- Carries motor, angle sensor and gear axles of a see-through micro servo. Indoors; 200,000 a year.
- Datum: output axis x=y=0, z from the base, x toward the motor.
- Covers meet it at z 6.1 and 17.0; it passes a 23.3×12.6 mm opening centred at x 5.25.
- Motor, from below: x 11.25, can 10 mm, 8 mm over flats facing x; front z 15.9, nose 3.4×1 mm.
- Sensor, from below: top z 14.7, bore 6.6 mm on the output axis; clips 2.8 mm wide at x 0.8, outer faces y ±4.4, hooking at z 17.1.
- Output's lower shaft: 1.75 mm; collar 3.4 mm at z 17.0; 30 N down, 19 N sideways.
- Gear pin: 1 mm, x 5.75, from z 15.5; gear above rests at z 18.0.
- Screws 1.2 mm: (15.1, −4.5), (−4.6, 4.5). Cover pegs, 1.43 mm over corners: (15.1, 4.5), (−4.6, −4.5).
- Lead 3.75×1.25 mm crosses x −6.2 on a ledge at z 1.6; clamp it.

Gears and their axles arrive from above, motor and sensor from below, so this is a shell open at the bottom with a deck on top. Transparent ABS, injection moulded, gives the view inside and forms all three shaft seats in one shot. Walls and deck are about 1.1 mm; beside the motor the wall thins to 0.9 mm.

The motor's nose presses into a 3.37 mm seat. Undrafted ribs on a partition and on an end pad touch its flats, so it can neither turn nor tilt lengthwise. The pin's hole is 0.985 mm, a press fit at that size and 2.5 mm deep, in a boss that also sets the first gear's height.

Under the deck, a cross centres the sensor and lengthens the shaft's bearing. A rib in line with it runs to the end wall and the partition and stiffens the deck against the 30 N push. Two windows let the clips through. The corner holes taper from both ends to 1.3 mm at mid-height. A tongue reaches down to z 2.6 and leaves the lead 1.0 mm.

CAD program (build123d, mm):

```python
"""Middle case."""

import math
from collections import namedtuple
from build123d import *

CASE_L, CASE_W, CASE_H = 22.9, 12.2, 28.5
OUTPUT_INSET = 6.2
CASE_X = CASE_L / 2 - OUTPUT_INSET
FRONT = -OUTPUT_INSET
WALL = 1.0
CORNER_R = 0.3
ROOT_R = 0.25
LEAD_IN = 0.2
BREAK = 0.1
DRAFT = 0.5
PLAY = 0.2  # between moulded faces that must not jam
SEAM_Z = 6.1
DECK_Z = 17.0
THICK_WALL = 1.1  # deck and the walls below it
CEILING_Z = DECK_Z - THICK_WALL
SCREW_INSET = 1.6
POST_R = 1.55
SCREW_HOLE = 1.3
CHANNEL_W = 1.0
WAIST = (DECK_Z - SEAM_Z) / 2
CORNER_MOUTH = SCREW_HOLE + 2 * WAIST * math.tan(math.radians(DRAFT))
NOTCH_W, PINCH_GAP = 4.0, 1.0  # the gap squeezes the lead by a fifth
PARTITION_T, PARTITION_Z, MOTOR_ROOM_D = 1.15, 9.0, 10.35
BOSS_D, PIN_BOSS_D, LEDGE, PAD_W, RIB_W = 3.8, 3.2, 1.3, 3.0, 1.0
Gear = namedtuple("Gear", "module teeth shift tip_d length backlash")
BACKLASH = 0.035
MOTOR_PINION = Gear(0.2, 10, 0.4, 2.56, 2.2, 0)
FIRST_WHEEL = Gear(0.2, 45, -0.4, 9.24, 1.0, BACKLASH)
THIRD_PINION = Gear(0.25, 9, 0.5, 2.96, 4.5, 0)
OUTPUT_GEAR = Gear(0.25, 37, -0.5, 9.5, 2.5, BACKLASH)
PIN_X = OUTPUT_GEAR.module * (OUTPUT_GEAR.teeth + THIRD_PINION.teeth) / 2
MOTOR_X = PIN_X + FIRST_WHEEL.module * (FIRST_WHEEL.teeth + MOTOR_PINION.teeth) / 2
RUNNING = 0.05
TIGHT = 0.015
PIN_D = 1.0
PIN_Z = 15.5
FIRST_Z = 18.0
DECK_BORE = 1.8
MOTOR_FLATS = 8.0
CAN_L = 11.2
CAP_L = 1.2
NOSE_HOLE = 3.37
POT_Z = 14.7
ROTOR_D = 6.4
ROTOR_PLAY = 0.1
POT_BORE, SPIGOT_H = ROTOR_D + 2 * ROTOR_PLAY, 0.5
CLIP_X, CLIP_Y, CLIP_W = 0.8, 4.4, 2.8
CLIP_T = 0.5
BOARD_T = 0.8
BOARD_Z = CEILING_Z - CAN_L - CAP_L - BOARD_T
WIRE_D = 1.25
WIRE_Z = BOARD_Z - WIRE_D / 2
CORNER_X, CORNER_Y = CASE_L / 2 - SCREW_INSET, CASE_W / 2 - SCREW_INSET
SCREWS = [(CASE_X + side * CORNER_X, -side * CORNER_Y) for side in (1, -1)]
PEGS = [(x, -y) for x, y in SCREWS]
LOW, HIGH = (Align.CENTER, Align.CENTER, Align.MIN), (Align.CENTER, Align.CENTER, Align.MAX)


def level(z):
    return Plane.XY.offset(z)


def lean(height, angle):
    return height * math.tan(math.radians(angle))


def pin_seat(diameter, depth):
    """A blind seat for the gear pin, from its mouth along z."""
    with BuildPart() as seat:
        Cylinder(diameter / 2, depth, align=LOW)
        Cone(diameter / 2 + LEAD_IN, diameter / 2, LEAD_IN, align=LOW)
    return seat.part


def case_outline(front=0.0, back=0.0, sides=0.0):
    """The case in plan, drawn in at its ends and its sides."""
    with BuildSketch() as outline:
        with Locations((FRONT + front, 0)):
            RectangleRounded(CASE_L - front - back, CASE_W - 2 * sides, CORNER_R, align=(Align.MIN, Align.CENTER))
    return outline.sketch


def case_room(z_open, z_shut, wall=WALL, front_draft=DRAFT, back_draft=DRAFT):
    """The drafted room between the walls and four corner posts, from its open side to its floor."""
    with BuildPart() as room:
        for z in (z_open, z_shut):
            front, back, sides = (lean(abs(z - z_open), angle) for angle in (front_draft, back_draft, DRAFT))
            post = 2 * (SCREW_INSET + POST_R + sides)
            with BuildSketch(level(z)) as plan:
                with Locations((FRONT + wall + front, 0)):
                    Rectangle(CASE_L - 2 * wall - front - back, CASE_W - 2 * (wall + sides), align=(Align.MIN, Align.CENTER))
                with Locations((CASE_X, 0)):
                    with GridLocations(CASE_L, CASE_W, 2, 2):
                        RectangleRounded(post, post, POST_R + sides, mode=Mode.SUBTRACT)
                across, along = plan.vertices().group_by(Axis.X), plan.vertices().group_by(Axis.Y)
                fillet(across[0] + across[-1] + along[0] + along[-1], CORNER_R)
        loft(ruled=True)
        fillet(room.edges().group_by(Axis.Z)[-1 if z_shut > z_open else 0], ROOT_R)
    return room.part


def motor_room(z_open, z_shut):
    """What the motor takes from the walls and the two posts beside it."""
    with BuildPart() as room:
        with BuildSketch(level(z_open)):
            with Locations((MOTOR_X, 0)):
                Circle(MOTOR_ROOM_D / 2)
        extrude(amount=z_shut - z_open, taper=DRAFT)
        with Locations((MOTOR_X, 0, 0)):
            Box(MOTOR_FLATS + 2 * LEAD_IN, CASE_W, 2 * CASE_H, mode=Mode.INTERSECT)
    return room.part


def channel(x, y, z_open, z_shut):
    """The drafted opening between a corner hole and the motor's room."""
    with BuildPart() as opening:
        with BuildSketch(level(z_open)):
            with Locations((x, y)):
                Rectangle(POST_R, CHANNEL_W, rotation=math.degrees(math.atan2(-y, MOTOR_X - x)), align=(Align.MIN, Align.CENTER))
        extrude(amount=z_shut - z_open, taper=DRAFT)
    return opening.part


def spigot():
    """A cross on the underside of the deck; it centres the potentiometer by the bore of its housing."""
    with BuildPart() as cross:
        with Locations((0, 0, POT_Z - SPIGOT_H)):
            Cylinder((POT_BORE - RUNNING) / 2, CEILING_Z - POT_Z + SPIGOT_H, align=LOW)
        chamfer(cross.edges().sort_by(Axis.Z)[0], LEAD_IN)
        with BuildSketch(level(POT_Z - SPIGOT_H)):
            Circle(BOSS_D / 2)
            for turn in (0, 90):
                Rectangle(CASE_W, THICK_WALL, rotation=turn)
        extrude(amount=DECK_Z - POT_Z, mode=Mode.INTERSECT)
    return cross.part


with BuildPart() as case:
    # Shell, open below, with the gear deck on top
    with BuildSketch(level(SEAM_Z)):
        add(case_outline())
    extrude(amount=DECK_Z - SEAM_Z, taper=DRAFT)
    add(case_room(SEAM_Z, CEILING_Z, THICK_WALL), mode=Mode.SUBTRACT)
    add(motor_room(SEAM_Z, CEILING_Z), mode=Mode.SUBTRACT)
    # Partition and pad that hold the motor's flats
    with BuildSketch(level(CEILING_Z)):
        with Locations((MOTOR_X - (MOTOR_FLATS + PLAY) / 2, 0)):
            Rectangle(PARTITION_T, CASE_W - WALL, align=(Align.MAX, Align.CENTER))
        with Locations((MOTOR_X + (MOTOR_FLATS + PLAY) / 2, 0)):
            Rectangle(WALL, PAD_W, align=(Align.MIN, Align.CENTER))
    extrude(amount=PARTITION_Z - CEILING_Z, taper=DRAFT)
    # A rib on each, without draft, keeps the can from tilting
    with BuildSketch(Plane.XZ.shift_origin((MOTOR_X, 0, 0))):
        flat = MOTOR_FLATS / 2
        Polygon((flat, CEILING_Z), (flat, PARTITION_Z + WALL), (flat + LEAD_IN, PARTITION_Z + LEAD_IN), (flat + LEAD_IN, CEILING_Z), align=None)
        mirror(about=Plane.YZ)
    extrude(amount=RIB_W / 2, both=True)
    # Ledge, boss and rib: they seat the potentiometer and stiffen the deck against a push on the output
    with BuildSketch(level(CEILING_Z)):
        with Locations((PIN_X, 0)):
            Circle(PIN_BOSS_D / 2)
            Rectangle(PIN_BOSS_D, PIN_BOSS_D, align=(Align.MIN, Align.CENTER), mode=Mode.SUBTRACT)
            Rectangle(WALL, PIN_BOSS_D, align=(Align.MIN, Align.CENTER))
        with Locations((FRONT + WALL, 0)):
            Rectangle(LEDGE, 2 * CORNER_Y - POST_R, align=(Align.MIN, Align.CENTER))
            Rectangle(PIN_X - FRONT - WALL, THICK_WALL, align=(Align.MIN, Align.CENTER))
    extrude(amount=POT_Z - CEILING_Z)
    add(spigot())
    # Boss and seat of the gear pin; like the two bores below it is moulded to size
    with Locations(Location((PIN_X, 0, FIRST_Z), (180, 0, 0))):
        Cylinder(PIN_BOSS_D / 2, FIRST_Z - DECK_Z, align=LOW)
        add(pin_seat(PIN_D - TIGHT, FIRST_Z - PIN_Z), mode=Mode.SUBTRACT)
    # Bearing of the sensor shaft
    with Locations((0, 0, DECK_Z)):
        CounterSinkHole(DECK_BORE / 2, DECK_BORE / 2 + LEAD_IN, counter_sink_angle=90)
    # Seat of the motor's nose
    with Locations((MOTOR_X, 0, CEILING_Z)):
        Cylinder(NOSE_HOLE / 2, THICK_WALL, align=LOW, mode=Mode.SUBTRACT)
        Cone(NOSE_HOLE / 2 + BREAK, NOSE_HOLE / 2, BREAK, align=LOW, mode=Mode.SUBTRACT)
    # Windows for the potentiometer's clips, open through the fillet under the deck
    inner, outer = CLIP_Y - CLIP_T - PLAY / 2, CASE_W / 2 - THICK_WALL - lean(CEILING_Z - SEAM_Z, DRAFT)
    with Locations((CLIP_X, 0, DECK_Z)):
        with GridLocations(0, inner + outer, 1, 2):
            Box(CLIP_W + PLAY, outer - inner, THICK_WALL + 2 * ROOT_R, align=HIGH, mode=Mode.SUBTRACT)
    # Corner holes for screws and pegs, drafted from both ends
    with Locations(*[(x, y, SEAM_Z + WAIST) for x, y in SCREWS + PEGS]):
        Cone(SCREW_HOLE / 2, CORNER_MOUTH / 2, WAIST, align=LOW, mode=Mode.SUBTRACT)
        Cone(CORNER_MOUTH / 2, SCREW_HOLE / 2, WAIST, align=HIGH, mode=Mode.SUBTRACT)
    for x, y in (SCREWS[0], PEGS[0]):
        add(channel(x, y, SEAM_Z, CEILING_Z), mode=Mode.SUBTRACT)
    # Tongue that pinches the lead in the bottom cover's notch
    with BuildSketch(level(SEAM_Z)):
        with Locations((FRONT, 0)):
            Rectangle(WALL, NOTCH_W - PLAY, align=(Align.MIN, Align.CENTER))
    extrude(amount=WIRE_Z + PINCH_GAP / 2 - SEAM_Z, taper=DRAFT)

result = case.part
```
